The gear on a micro servo tilts a drone's camera and also steadies the servo's free end. Datum: the servo shaft's shoulder, on its axis, in mm.

- Shaft end: 3.9 diameter with two flats 3.1 apart, 1.6 long, with a pilot hole for a 1.7 screw.
- Mating gear: acetal, module 0.5, 30 teeth, 20° pressure angle, axis 15.0 away, teeth from 0 to 2.1. The ratio is 1:1.
- Bearing: a blind 6.0 bore in the carrier, from 2.3 to 4.3.
- Torque is 0.012 N m, 0.02 at peak, at 60° a second.
- The camera must not shake on loose flats.
- It runs dry, between 0 and 40 °C.
- 50,000 a year.

A 1:1 ratio at 15.0 mm fixes 30 teeth of module 0.5. The mate is acetal, so this gear is nylon; two different plastics wear each other less when they run dry. Moulding gives teeth, hub and flats in one shot.

At peak the teeth carry 0.02 N m / 7.5 mm = 2.7 N. Over a 2.1 mm face that is 2.7 / (2.1 x 0.5 x 0.36) = 7 MPa at the root, low for nylon. The teeth are thinned by 0.04 mm for backlash.

The bore's flats are 0.08 mm tighter than the shaft's, so the gear is pressed on without play. A screw then secures it, its head sunk in a 3.7 mm well inside the hub.

The hub is 5.85 mm across and ends 4.1 mm above the datum. It runs in the 6.0 mm bearing and stops 0.2 mm short of its floor, which supports the shaft beyond the teeth.

The model, in FreeCAD:

```python
"""Servo gear."""

import FreeCAD as App
import Part
from FreeCAD import Vector
from math import acos, cos, pi, radians, sin, sqrt, tan

PIN_DRAFT = 0.6
PLAY = 0.1
CLEAR_D = 1.9
WELL_D = 3.7
WELL_FLOOR = 1.0
MODULE = 0.5
TEETH = 30
GEAR_FACE = 2.1
BACKLASH = 0.08
GEAR_GRIP = 0.08
SERVO_SHAFT = 3.9
SERVO_KEY = 1.6
SERVO_BEARING_D, SERVO_HUB_END = 6.0, 4.1  # the hub runs in the carrier's bearing, which holds the gears in mesh


def peg(d, z0, z1, draft=PIN_DRAFT, size=0.3):
    """A pad that ends in a chamfer at z1."""
    shoulder = z1 - size
    r0 = d / 2
    r1 = r0 - (shoulder - z0) * tan(radians(draft))
    return [Part.makeCone(r0, r1, shoulder - z0, Vector(0, 0, z0)),
            Part.makeCone(r1, r1 - size, size, Vector(0, 0, shoulder))]


def double_d(radius, flat, z):
    """Round with two flats along x."""
    half = sqrt(radius * radius - flat * flat)
    a, b = Vector(half, -flat, z), Vector(half, flat, z)
    c, d = Vector(-half, flat, z), Vector(-half, -flat, z)
    return Part.Wire([
        Part.Arc(a, Vector(radius, 0, z), b).toShape(),
        Part.LineSegment(b, c).toShape(),
        Part.Arc(c, Vector(-radius, 0, z), d).toShape(),
        Part.LineSegment(d, a).toShape(),
    ])


def involute_teeth():
    pitch = MODULE * TEETH / 2
    base, root, tip, edges = pitch * cos(radians(20)), pitch - 1.25 * MODULE, pitch + MODULE, []
    roll = lambda r: tan(acos(base / r)) - acos(base / r)
    half = lambda r: (pi * MODULE / 2 - BACKLASH / 2) / (2 * pitch) + roll(pitch) - roll(max(r, base))
    spot = lambda r, a: Vector(r * cos(a), r * sin(a), 0)
    for k in range(TEETH):
        middle, step = 2 * pi * k / TEETH, 2 * pi / TEETH
        rising, falling = ([spot(r, middle + s * half(r)) for r in (root, pitch, tip)] for s in (-1, 1))
        edges += [Part.Arc(*rising).toShape(),
                  Part.LineSegment(rising[-1], falling[-1]).toShape(),
                  Part.Arc(*falling[::-1]).toShape(),
                  Part.LineSegment(falling[0], spot(root, middle + step - half(root))).toShape()]
    return Part.Face(Part.Wire(edges))


def servo_key(inset, z):
    return double_d(SERVO_SHAFT / 2 - inset, SERVO_SHAFT / 2 - 0.4 - inset, z)


def make_servo_gear():
    gear = involute_teeth().extrude(Vector(0, 0, GEAR_FACE))
    gear = gear.multiFuse(peg(SERVO_BEARING_D - 0.15, GEAR_FACE, SERVO_HUB_END)).removeSplitter()

    well_z = SERVO_KEY + WELL_FLOOR
    well_depth = SERVO_HUB_END + 1 - well_z
    well = Part.makeCone(WELL_D / 2, WELL_D / 2 + well_depth * tan(radians(PIN_DRAFT)), well_depth, Vector(0, 0, well_z))
    gear = gear.cut(well)

    key = Part.Face(servo_key(GEAR_GRIP / 2, -1)).extrude(Vector(0, 0, SERVO_KEY + 1))
    gear = gear.cut(key)

    lead_in = Part.makeLoft([servo_key(-0.3, -PLAY), servo_key(PLAY, 0.3)], True, True)
    gear = gear.cut(lead_in)

    return gear.cut(Part.makeCylinder(CLEAR_D / 2, well_z))


result = make_servo_gear()
Part.show(result)
```
